The pilot of a small submersible steers with his feet. Each foot rocks a plate about a cross pin, and a magnet under the plate tells a sensor how far. Four a year, used in a dry cabin.

Datum: the pin's axis, 40 mm above a flat base.
- Rocking: 15° each way, ending on a solid stop.
- Pin: 10 mm, carried in a fork 81 mm wide over its outsides.
- Two centring springs stand on the base, 80 mm before and behind the pin. They are 36 mm across and need 56 mm of height at rest; their upper seats take M6 screws.
- Magnet holder: a 20 mm square block, hung 16 mm above the pin's axis and centred 21 mm from it toward one end, on two M4 screws set 10 mm apart across the foot plate.
- A braced foot may push with 700 N, 100 mm from the pin.

A channel with its legs down does all of this without a weld or a bend: the web is the foot plate and the legs hold the pin. I saw it from 6061-T6 channel, 90 × 32 mm with 4 mm walls, and drill it in a jig. Inside it measures 82 mm, so the fork has 0.5 mm at each side.

The web's underside lies 16 mm above the pin, which gives the springs their 56 mm. The legs reach 12 mm below the pin.

The length makes the stop. At 15° the corner of a leg 110 mm from the pin lies 110 × sin 15° + 12 × cos 15° = 40 mm below the pin's axis and meets the base. So the pedal is 220 mm long and needs no stop screws.

The weakest section is at the 10.1 mm pin holes. The stop takes most of a braced push, but even its whole moment there would give only 70,000 / 1,420 = 49 MPa. Holes in the web take the spring seats and the magnet holder.

CAD program (CadQuery, mm):

```python
"""Pedal."""

import cadquery as cq

SIDES = (1, -1)  # the two signs of a mirrored pair
CLEAR = {3: 3.4, 4: 4.5, 5: 5.5, 6: 6.6, 8: 9, 10: 11}
PEDAL_T = 4
PEDAL_HALF = 45
PEDAL_L = 110
PEDAL_SKIRT = 12
PEDAL_TOP = 20
PEDAL_PIN = 10
PEDAL_SPRING_Y = 80
SENSOR_Y = -50
SENSOR = (24, 16, 38)
MAGNET_T = 5
MAGNET_GAP = 6
HOLDER_W = 20
HOLDER_Y = SENSOR_Y + SENSOR[1] / 2 + MAGNET_GAP + MAGNET_T + HOLDER_W / 2
HOLDER_SCREWS = [(side * 5, 0) for side in SIDES]

PEDAL_PEGS = [(0, side * PEDAL_SPRING_Y) for side in SIDES]
PEDAL_LINE = [
    (PEDAL_HALF, -PEDAL_SKIRT),
    (PEDAL_HALF, PEDAL_TOP),
    (-PEDAL_HALF, PEDAL_TOP),
    (-PEDAL_HALF, -PEDAL_SKIRT),
    (-PEDAL_HALF + PEDAL_T, -PEDAL_SKIRT),
    (-PEDAL_HALF + PEDAL_T, PEDAL_TOP - PEDAL_T),
    (PEDAL_HALF - PEDAL_T, PEDAL_TOP - PEDAL_T),
    (PEDAL_HALF - PEDAL_T, -PEDAL_SKIRT),
]

result = (
    cq.Workplane("XZ")
    .polyline(PEDAL_LINE)
    .close()
    .extrude(PEDAL_L, both=True)
    .copyWorkplane(cq.Workplane("YZ", origin=(PEDAL_HALF, 0, 0)))
    .hole(PEDAL_PIN + 0.1)
    .copyWorkplane(cq.Workplane("XY", origin=(0, 0, PEDAL_TOP)))
    .pushPoints(PEDAL_PEGS)
    .hole(CLEAR[6], PEDAL_T)
    .copyWorkplane(cq.Workplane("XY", origin=(0, HOLDER_Y, PEDAL_TOP)))
    .pushPoints(HOLDER_SCREWS)
    .hole(CLEAR[4], PEDAL_T)
)
```
